- Pump wheel of a battery pool cleaner: 55 L/min at about 0.47 m of head, at 3,800 rpm with 25 mN m. Clockwise seen from above.
- Datum: shaft axis; z 0 is the upper face of a 5 mm washer, clamped on the shaft's end, on which the wheel rests.
- Shaft: 3.175 mm, with a flat 1.05 mm from the axis that runs from z 0 to z 7.2; above that it is round.
- Pump floor at z −10.1 with a central inlet of 26 mm; ceiling at z 9.0.
- The surrounding wall comes no closer to the axis than 19 mm.
- The motor can stall at 90 mN m.
- The water is filtered to 0.2 mm, chlorinated, 5 to 35 °C.
- 50,000 needed yearly.

Since the water is already filtered, the blades can be open toward the inlet. This lets a plain two-part mould form the whole wheel.

The disc is 33 mm across, which leaves at least 2.5 mm to the wall. The blades end a little inside its rim, at radius 15.7, which gives a tip speed of 398 rad/s × 15.7 mm = 6.2 m/s. Four blades curve backward under a 2 mm back plate. They reach down to 0.8 mm above the pump's floor, and each is 1.4 mm thick at its free edge and thicker at the root, for draft. They start at radius 9, inside the inlet's edge.

The hub is 7 mm long, so it keeps 0.2 mm of play under the shaft's round part and is never clamped; plastic under a nut would creep. The D-shaped bore takes the torque. At stall, 90 mN m on a lever of about 0.8 mm is 113 N on 7 × 1.2 mm of flat, or 13 MPa on average, which acetal bears.

The model, in FreeCAD:

```python
"""Impeller. Turns clockwise, seen from above. The shaft's flat drives it, and it lies on the washer of the shaft's nut.

z is up. The washer's upper face, z 0 in the brief, is at z 141.5 here; the wheel is drawn 0.1 above it, in the middle of its play.
"""

import math
import FreeCAD as App
import Part
from FreeCAD import Vector

RIB = 1.4
DRAFT = 1.0  # degrees: of the blades
IMPELLER_R, IMPELLER_Z, IMPELLER_HUB, BLADES = 16.5, (132.3, 146.6, 148.6), (6.6, 141.6), 4  # z: tips, back plate, top; hub: diameter, z
BLADE, BLADE_R = [(9, 0), (16.3, 37), (15, 77)], 10.5  # radius, angle: curved backward, from 22 degrees to 13
SHAFT_D = 3.175
SHAFT_FLAT = 1.05


def slope(degrees):
    return math.tan(math.radians(degrees))


def polar(r, degrees):
    return r * math.cos(math.radians(degrees)), r * math.sin(math.radians(degrees))


def outline(z, grow):
    """The edges round a blade at height z, with each side moved outward by grow."""
    half = RIB / 2 + grow
    sides = []
    for side in (1, -1):
        r = BLADE_R + side * half
        points = [line[0] - along[0] * grow + ways[0] * (side * half)]
        points += [centre + way * r for way in (ways[0], middle, ways[1])]
        points.append(line[2] + along[1] * grow + ways[1] * (side * half))
        sides.append([p + Vector(0, 0, z) for p in points])
    outer, inner = sides
    curves = [
        Part.LineSegment(outer[0], outer[1]),
        Part.Arc(outer[1], outer[2], outer[3]),
        Part.LineSegment(outer[3], outer[4]),
        Part.LineSegment(outer[4], inner[4]),
        Part.LineSegment(inner[4], inner[3]),
        Part.Arc(inner[3], inner[2], inner[1]),
        Part.LineSegment(inner[1], inner[0]),
        Part.LineSegment(inner[0], outer[0]),
    ]
    return [c.toShape() for c in curves]


def closed(low, high):
    """The solid between two rings of edges, ruled from one to the other."""
    faces = [Part.Face(Part.Wire(low)), Part.Face(Part.Wire(high))]
    for a, b in zip(low, high):
        if isinstance(a.Curve, Part.Circle):
            faces.append(Part.makeLoft([Part.Wire([a]), Part.Wire([b])], False, True).Faces[0])
        else:
            (a0, a1), (b0, b1) = [[v.Point for v in e.Vertexes] for e in (a, b)]
            faces.append(Part.Face(Part.makePolygon([a0, a1, b1, b0, a0])))
    return Part.Solid(Part.Shell(faces))


(tips, back, top), (hub, hub_z) = IMPELLER_Z, IMPELLER_HUB
line = [Vector(*polar(r, a), 0) for r, a in BLADE]
along = [(b - a).normalize() for a, b in zip(line, line[1:])]
ways = [d.cross(Vector(0, 0, 1)) for d in along]  # toward the outer side of the bend
middle = (ways[0] + ways[1]).normalize()
centre = line[1] - middle * (BLADE_R / middle.dot(ways[0]))  # of the bend

plate = Part.makeCylinder(IMPELLER_R, top - back, Vector(0, 0, back))
boss = Part.makeCone(hub / 2, hub / 2 + (back - hub_z) * slope(2), back - hub_z, Vector(0, 0, hub_z))
blade = closed(outline(tips, 0), outline(back, (back - tips) * slope(DRAFT)))
blades = [blade.rotated(Vector(0, 0, 0), Vector(0, 0, 1), k * 360 / BLADES) for k in range(BLADES)]
impeller = plate.fuse([boss] + blades).removeSplitter()

bore = Part.makeCylinder(SHAFT_D / 2 + 0.06, top - hub_z, Vector(0, 0, hub_z))
bore = bore.cut(Part.makeBox(2, 4, top - hub_z, Vector(SHAFT_FLAT + 0.06, -2, hub_z)))
impeller = impeller.cut(bore).removeSplitter()

result = impeller
Part.show(result)
```
